An upright aluminium plate, about 4 kg with its electrical gear, stands on its foot in a cabinet that two rotors shake at up to 47 Hz. Its top needs tying to the frame rails on the left and right. Assume 1 g of shaking, fore and aft, half of it taken by the two ties.

For one side: the rail's inner face is upright and runs front to back. An M6 stud is welded to it, with a collar 7.5 mm across at its root. The plate's front face is square to the rail and lies 46 mm behind the stud. In it is an M4 thread, level with the stud and 21 mm in from the rail's face. The other side is the mirror image.

The frame is welded, so allow the stud to be 2 mm out either way along the rail. Dry, room temperature. 300 a year.

Two faces at right angles call for an angle bracket: 3 mm 304 sheet, laser-cut and bent once. One leg lies on the rail, and the 30 mm lip lies on the front of the plate.

The frame's error is taken up at both screws. The stud passes through a slot of 13 × 8 mm, which allows 2.5 mm either way along the rail. Its 8 mm width also clears the stud's collar, so the leg lies flat. The hole for the M4 screw is 5.5 mm, 21 mm up the lip.

The load is small. Half of 4 kg at 1 g is 20 N, or 10 N for each stay. At 21 mm from the rail this bends the leg at its slot, where 12 × 3 mm are left, with 210 / 18 = 12 MPa. The thickness serves stiffness, not strength.

The bracket is symmetrical about its length, so turned over it fits the other side, and one piece serves both.

The model, in CadQuery:

```python
"""Plate stay. Ties the power plate's top to a rail, so that the rotors don't shake it. Origin on the rail's stud.
Drawn lying down: the rail's upright face is z = 0, x runs to the back, and z points away from the rail."""

import cadquery as cq

PLATE_T, PLATE_R = 3, 4  # load-bearing sheet
POWER_Y = 400
POWER_SIZE = (376, 258, 4)
STAY_Y = 350
STAY_W = 20
STAY_LIP = 30
STAY_SCREW = 21
STAY_REACH = POWER_Y - POWER_SIZE[2] - STAY_Y
CLEAR = {3: 3.4, 4: 4.5, 5: 5.5, 6: 6.6, 8: 9}
STUD_SLOT = (13, 8)  # passes the collar of an M6 weld stud

half, edge, tail = STAY_W / 2, STAY_REACH - PLATE_T - PLATE_R, -13

stay = (
    cq.Workplane("XZ")
    .moveTo(tail, 0)
    .lineTo(edge, 0)
    .tangentArcPoint((STAY_REACH, PLATE_T + PLATE_R), relative=False)
    .lineTo(STAY_REACH, STAY_LIP)
    .lineTo(STAY_REACH - PLATE_T, STAY_LIP)
    .lineTo(STAY_REACH - PLATE_T, PLATE_T + PLATE_R)
    .tangentArcPoint((edge, PLATE_T), relative=False)
    .lineTo(tail, PLATE_T)
    .close()
    .extrude(half, both=True)
)
stay = stay.edges("|Z and <X").fillet(3)
stay = stay.edges("|X and >Z").fillet(3)

# wide, to take up the welded frame's error
screw = (
    cq.Workplane("YZ", origin=(STAY_REACH, 0, STAY_SCREW))
    .circle(CLEAR[5] / 2)
    .extrude(-PLATE_T)
)
slot = cq.Workplane("XY").slot2D(*STUD_SLOT).extrude(PLATE_T)

result = stay.cut(screw).cut(slot)
```
